A hooked pole, which needs a 25 mm eye, works an overhead switch from the floor; the handle turns a shaft 40 degrees to each side of level, front end down for off, and a 150 N pull may put at most 13 N·m into that shaft. Measured from the shaft's axis and the box's end wall, the handle sits on a 36 mm hub face 7 mm out, with two M5 screws 5.5 mm to each side of the axis, square to its length; the cover's flank stands 11.5 mm out from 34 mm in front of the shaft, and the busway begins 113.5 mm behind it. At off, a fixed ear sloping at 60 degrees to the wall holds a 9 mm eye 32 mm along the front arm, 14 mm to its lower side and 14 mm out, where a 6 to 8 mm padlock shackle must lock it; make 2,000 a year, for indoor use.

A pole pulls down well and pushes up badly, so the handle is a rocker with an eye at each end, 86.5 mm out: 150 N x 86.5 mm = 13 N·m. It is laser-cut from 3 mm S235, folded and zinc plated.

Both arms step outward, so their inner faces run 32.5 mm from the wall. That leaves 21 mm over the cover's flank for the hook. The front step ends about 34 mm from the shaft, where the flank begins. It slopes at 52 degrees, close to the ear's 60, so a shackle passes straight through its 9 mm padlock eye and the ear's. A window beside that eye stays about 5 mm clear of the bends.

The pull bends the 45 mm wide strip edgewise and, because the front step slopes, twists it there too. From the step's two openings the pull acts 50 mm along the slope and 43 mm off its centre line. The bending, 150 N x 50 mm = 7.5 N·m, gives about 14 MPa; the twist, 150 N x 43 mm = 6.4 N·m, gives about 80 MPa of shear in the 27 mm of width left. Together they equal about 140 MPa of tension, below S235's yield of 235 MPa. The rear tip ends 105.5 mm from the shaft, 8 mm short of the busway.

The part in build123d (millimetres):

```python
"""Handle, drawn level. The origin is on the shaft's axis in the middle of the plate, 8.5 mm out from the end wall.

X points to the front, Y up and Z out from the wall.
"""

from math import radians, tan
from build123d import *

PLATE = 3
M5_HOLE = 5.2
HANDLE_W, HANDLE_END, HANDLE_TIP, EYE_R, EYE = 45, 91, 105.5, 86.5, 25
HUB_H, HANDLE_OUT, JOG = 7, 32.5, (12, 32)
LOCK_EYE = 9
LOCK_OFFSET = 14
LOCK_WINDOW = 18
HUB_SCREWS = [(0, -5.5), (0, 5.5)]
REAR_JOG = 48


def bent(points, t, r=None):
    """The section of a bent sheet, from its centre line and inside radii."""
    at, *corners = map(Vector, points)
    radii = r if isinstance(r, list) else [r or t] * len(corners)
    with BuildSketch() as s:
        with BuildLine():
            for corner, after, inside in zip(corners, corners[1:], radii):
                into, out = (corner - at).normalized(), (after - corner).normalized()
                setback = (inside + t / 2) * tan(radians(into.get_angle(out)) / 2)
                flat = Line(at, corner - into * setback)
                at = corner + out * setback
                TangentArc(flat @ 1, at, tangent=into)
            Line(at, corners[-1])
        trace(line_width=t)
    return s.sketch


rise = HANDLE_OUT - HUB_H
line = [(-HANDLE_TIP - 1, rise), (-REAR_JOG, rise), (-JOG[0], 0), (JOG[0], 0), (JOG[1], rise), (HANDLE_TIP + 1, rise)]
with BuildPart() as p:
    with BuildSketch(Plane.XZ):
        add(bent(line, PLATE))
    extrude(amount=HANDLE_W / 2, both=True)
    with BuildSketch():
        with BuildLine():
            for s in (-1, 1):
                Line((-HANDLE_END, s * HANDLE_W / 2), (HANDLE_END, s * HANDLE_W / 2))
                ThreePointArc((s * HANDLE_END, -HANDLE_W / 2), (s * HANDLE_TIP, 0), (s * HANDLE_END, HANDLE_W / 2))
        make_face()
        with GridLocations(2 * EYE_R, 0, 2, 1):
            Circle(EYE / 2, mode=Mode.SUBTRACT)
    extrude(amount=HANDLE_OUT, both=True, mode=Mode.INTERSECT)
    with BuildSketch(Plane((sum(JOG) / 2, 0, rise / 2), (0, 1, 0), (-rise, 0, JOG[1] - JOG[0]))):
        with Locations((LOCK_OFFSET, 0)):
            SlotOverall(LOCK_WINDOW, LOCK_EYE, rotation=90)  # window, kept clear of the bends
        with Locations((-LOCK_OFFSET, 0)):
            Circle(LOCK_EYE / 2)  # padlock eye
    extrude(amount=PLATE, both=True, mode=Mode.SUBTRACT)
    with Locations(HUB_SCREWS):
        Hole(M5_HOLE / 2)

result = p.part
```
